On a laser cutter, slag piles up on the flat top of two of the bed's cross members. Design something that sheds it to both sides.

Take the middle of the member's top face as datum. The face is 100 mm wide with edges rounded at 15 mm, so 70 mm of it is flat, and it is 1800 mm long. Slag falls on it up to 750 mm either side of the middle. The table frame above has side tubes whose inner faces are 780 mm from the middle and whose undersides are only 10 mm up. Between them, the combs that hold the slats pass 50 mm up. One of the two members has two lifting lugs welded to one flank, 620 mm either side of the middle; they are 90 mm wide and stand 60 mm above the top face. There is no load except hot droplets and the odd falling offcut. We build 150 machines a year, so 300 pieces.

Slag needs a slope, and the cheapest one is a rolled angle standing on its two toes. A 50 x 50 x 5 angle in S235 gives two faces at 45° and stands (50 + 5)/√2 = 39 mm high, 11 mm below the combs.

Its toes touch the member 64 mm apart, inside the 70 mm of flat, so both can be welded. A 60 mm angle would come within 4 mm of the combs, and its toes would land on the rounded edges.

The ridge is higher than the underside of the table's side tubes, so it has to end before them. At 1500 mm it covers the whole width on which slag falls and stops 30 mm short at each end. It is sawn to length and needs nothing else.

At the two lifting lugs it does not shed to that side. They stand 15 mm from its foot, and slag that slides down there stays behind them, over 90 mm at each lug. The ridge can't cure that itself: a saddle that sheds round a lug at 45° would be 90/2 = 45 mm high, and would block the lug's eye, which lies just above the top face.

So the lugs' designer is asked to turn them a quarter, so that they stand out from the flank edge-on, 90 mm deep and 20 mm wide, and to make them 130 mm high with their tops 10 mm below the member's top face. Slag then falls past them on either side. What settles on a 20 mm edge heaps up 10 mm at 45°, no higher than the top face. The eye comes to lie 45 mm out from the flank, and the lug's weld has to be sized for that. The ridge stays the same.

As long as the lugs stand flat against the flank, the machine's manual has to say that these two gaps are raked out whenever the slats are changed.

The part in build123d (millimetres):

```python
"""Ridge. An angle on its toes, from which slag slides off.

Drawn with its crest along the Y axis and its legs along +X and +Z. On the member it is turned 135 degrees about Y, with the crest 38.9 above the top face.
"""

from build123d import *

RIDGE_LEG, RIDGE_WALL, RIDGE_LENGTH = 50, 5, 1500


def prism(plane, corners, depth, both_ways=False, mode=Mode.ADD):
    with BuildSketch(plane) as outline:
        Polygon(*corners, align=None)
    extrude(outline.sketch, depth, dir=plane.z_dir, both=both_ways, mode=mode)


with BuildPart() as ridge:
    prism(Plane.XZ, [(0, 0), (RIDGE_LEG, 0), (RIDGE_LEG, RIDGE_WALL), (RIDGE_WALL, RIDGE_WALL), (RIDGE_WALL, RIDGE_LEG), (0, RIDGE_LEG)], RIDGE_LENGTH / 2, True)

result = ridge.part
```
